The feed rod of a hand caulking gun pushes the cartridge's piston. It slides in two plain 7.3 mm guides, each 10 mm long, whose outer faces are 87 mm apart. Between them, two hardened plates with 7.1 mm holes bite it and drive it forward with up to 1.95 kN, applied 16.8 mm off its axis and about 43 mm behind the centre of the front guide.

A moulded knob takes 12 mm of its tail and stops on the rear guide's outer face. At that point the seat for the push disc must be 216 mm ahead of the front guide's outer face. The disc is 3 mm thick with a 5.3 mm hole, and an M5 lock nut 6.2 mm high holds it; nothing may stand more than 11 mm ahead of the seat. The rod lives in damp vans. We need 100,000 a year.

Bending sets the strength. The off-centre push makes a couple of 1,950 × 16.8 = 33 N m, which the guides, 77 mm apart between centres, resist with 430 N each. At the plates that gives 430 × 43 = 18.5 N m, or about 550 MPa in a 7 mm rod, and the thrust adds 50 MPa. I take 42CrMo4 tempered to 36 HRC, which yields at about 1,000 MPa.

The 7 mm shank leaves 0.1 mm in the plates' holes, so they bite after a small tilt, and 0.3 mm in the guides. It is bright bar left as drawn, since the stock is already round and smooth enough to slide.

The shank is 12 + 87 + 216 = 315 mm long. Its front end is turned down to an M5 tip of 10.5 mm: enough for disc and nut, and still inside the 11 mm. The step from 7 to 5 mm is the disc's seat. Both ends are chamfered 0.5 mm. The tail is knurled to hold the knob, and a thin zinc coat resists the damp.

The model, in CadQuery:

```python
"""Rod, with its tail end at Z = 0 and its M5 tip up. ROD_TAIL_Z and SHOULDER_Z are measured from the knob's back."""

import cadquery as cq

ROD_D = 7
ROD_TAIL_Z = 3
SHOULDER_Z = 318
TIP_D = 5
TIP_L = 10.5
ROD_CHAMFER = 0.5
SHANK_L = SHOULDER_Z - ROD_TAIL_Z

result = (
    cq.Workplane("XY")
    .circle(ROD_D / 2)
    .extrude(SHANK_L)
    .faces(">Z")
    .workplane()
    .circle(TIP_D / 2)  # M5
    .extrude(TIP_L)
    .faces("<Z or >Z")
    .edges()
    .chamfer(ROD_CHAMFER)
)
```
